The front window of the saw's hood is a 6 mm polycarbonate pane, set in from inside. We need the part that locates it and takes the screws of its retaining frame, because scratched panes get changed.

All sizes are centred on the window. The hood's wall is 1.5 mm stainless 304 with an opening of 664 x 395 mm, corners R38. The pane measures 704 x 435 mm, corners R58, and lies on a 2 mm flat gasket bedded in sealant. The retaining frame is flat 2 mm sheet that laps over the pane's edge.

The pane weighs 2.2 kg. It must be free to grow over a rise of 30 K, and tightening the screws must not crush it. No screw may pierce the hood's wall, which is wetted with coolant and sludge inside and in view outside. The wall is flat for 435 mm to either side. One window per machine, 40 machines a year.

A closed ring round the pane does both jobs. It is laser-cut from 8 mm stainless 304 and welded to the inside of the hood's wall, which is the same steel.

The thickness is gasket plus pane, 2 + 6 = 8 mm. The retaining frame therefore comes to rest on the ring, and the screws clamp steel on steel instead of squeezing the pane.

Inside, the ring measures 708 x 439 mm, 2 mm more than the pane all round. Over 30 K the pane lengthens by 704 x 0.00007 x 30 = 1.5 mm, and it has 4 mm in all.

The ring is 14 mm wide, which leaves 4.5 mm of steel on both sides of an M5 thread. Twelve threads, at most 227 mm apart, hold the thin frame down. They end at the hood's wall, so the outside stays whole. The outer size is 736 x 467 mm.

CAD program (OpenSCAD, mm):

```openscad
// Front surround.

$fn = 192;

SIDES = [-1, 1];  // left, right
FRONT_WINDOW = [664, 395];
WINDOW_R = 38;
WINDOW_LAP = 20;
SURROUND = 16;
PANE = 6;
GASKET = 2;

size = FRONT_WINDOW;
t = GASKET + PANE;
outer = WINDOW_LAP + SURROUND;
inner = WINDOW_LAP + 2;
hole = 5;
eps = 0.1;

function window_screws(size) =
    let (
        w = size[0] + 2 * WINDOW_LAP + SURROUND + 2,
        h = size[1] + 2 * WINDOW_LAP + SURROUND + 2,
        across = w > h ? 4 : 2,
        up = w > h ? 2 : 4
    )
    concat(
        [for (s = SIDES, i = [0 : across - 1]) [w * ((i + 0.5) / across - 0.5), s * h / 2]],
        [for (s = SIDES, i = [0 : up - 1]) [s * w / 2, h * ((i + 0.5) / up - 0.5)]]
    );

module drill(d, start, end, at = [[0, 0]]) {
    for (p = at)
        translate([p[0], p[1], start - eps])
            cylinder(d = d, h = end - start + 2 * eps);
}

module oblong(w, h, radius) {
    offset(r = radius)
        square([w - 2 * radius, h - 2 * radius], center = true);
}

module window_line(size, out) {
    oblong(size[0] + 2 * out, size[1] + 2 * out, WINDOW_R + out);
}

difference() {
    linear_extrude(height = t)
        difference() {
            window_line(size, outer);
            window_line(size, inner);
        }
    drill(hole, 0, t, window_screws(size));
}
```
